Each front leg of a spraying drone ends in a socket on the inner face of a side plate. The leg must sit without play, yet come out for replacement.

Datum: the plate's face, and the leg's tip; z runs down along the plate.

- Leg: tube, 28 mm outside, 1.5 wall. At its tip its axis is 30.3 mm from the plate; it nears the plate by 3 degrees going down.
- Two M6 screws come square through the plate, on the leg's line, at z 18 and 62, and cross the tube.
- The upper one takes a nut. The lower one runs on into a 14 mm cross strut that butts on the socket 50 mm from the plate.
- The plate's tab is 42 mm wide.
- The leg brings 795 N upward and 74 N m in the plane of the plate.
- The same piece should serve left and right. 400 a year.

The 3 degree slant is best put into the bore, so that the block's faces stay square to plate and strut. I saw 6061-T6 bar to 40 x 50 x 88 mm and bore it on an angle plate. The bore lies in the block's middle plane, so one piece fits both sides.

The bore is 28.15 mm and about 80 mm deep, with 8 mm of solid metal above the leg's tip to take the upward push. Over that depth the moment becomes a couple of about 74 / 0.053 = 1.4 kN. The mouth is chamfered to lead the tube in.

A plain bore would leave 0.15 mm of play, which landings would hammer wider. Two saw cuts, 2 mm wide, therefore part the side walls along the bore, nearly parallel to the plate. The M6 screws draw the halves together on the tube; taken out, they let it go. The cuts stop short of the top, which holds the halves together.

The part in CadQuery (millimetres):

```python
"""Front leg socket."""

import math
import cadquery as cq


def sin(degrees):
    return math.sin(math.radians(degrees))


def cos(degrees):
    return math.cos(math.radians(degrees))


CLEAR = {2: 2.4, 3: 3.4, 4: 4.5, 5: 5.5, 6: 6.6, 8: 9}
LEAD_IN = 1
WEB_Y = 236  # inner face of a side plate
SLIT = 2
SLIT_SAW = 63
LEG_D = 28
LEG_ANGLE = 60
LEG_SPLAY = 3.5
TRACK = 238
LEG_TOP, LEG_SOCKET_THICK, LEG_SOCKET_ROUND, LEG_BORE = 543, 50, 3, LEG_D + 0.15
LEG_SOCKET_LONG = 88
LEG_SOCKET_WIDE = 40
LEG_DEEP = 80
LEG_BOLTS = (18, 62)
LEG_SLIT = (40, 26)  # where the saw stops, across and down the bore: the bolts draw the slit socket shut on the tube


def leg_axis():
    """Z down the socket's bore, from its floor."""
    inward = WEB_Y - TRACK + (LEG_TOP - LEG_D / 2) * sin(LEG_SPLAY)
    way = (
        0,
        -sin(LEG_ANGLE) * sin(LEG_SPLAY),
        math.hypot(cos(LEG_ANGLE), sin(LEG_ANGLE) * cos(LEG_SPLAY)),
    )
    return cq.Plane(origin=(0, inward, 0), xDir=(1, 0, 0), normal=way)


bore, thick = leg_axis(), LEG_SOCKET_THICK
mouth = LEG_DEEP / bore.zDir.z + LEAD_IN  # along the bore, just past the farthest point of its slanted rim

socket = (
    cq.Workplane("XY", origin=(0, 0, LEG_DEEP - LEG_SOCKET_LONG))
    .box(LEG_SOCKET_WIDE, thick, LEG_SOCKET_LONG, centered=(True, False, False))
    .edges("|Z")
    .fillet(LEG_SOCKET_ROUND)
)

tube = cq.Workplane(bore).circle(LEG_BORE / 2).extrude(mouth)
wide = 2.5 * LEAD_IN
lead_in = cq.Solid.makeCone(
    LEG_BORE / 2,
    LEG_BORE / 2 + wide,
    wide,
    pnt=bore.origin + bore.zDir * (mouth - wide),
    dir=bore.zDir,
)

slits = (
    cq.Workplane(cq.Plane(origin=bore.origin, xDir=bore.xDir, normal=bore.yDir * -1))
    .pushPoints([(way * LEG_SLIT[0], LEG_SLIT[1] + LEG_DEEP / 2) for way in (1, -1)])
    .slot2D(LEG_DEEP + SLIT_SAW, SLIT_SAW, 90)
    .extrude(SLIT / 2, both=True)
)

bolts = (
    cq.Workplane("XZ")
    .pushPoints([(0, z) for z in LEG_BOLTS])
    .circle(CLEAR[6] / 2)
    .extrude(-thick)
)

result = socket.cut(tube).cut(cq.Workplane(obj=lead_in)).cut(slits).cut(bolts)
```
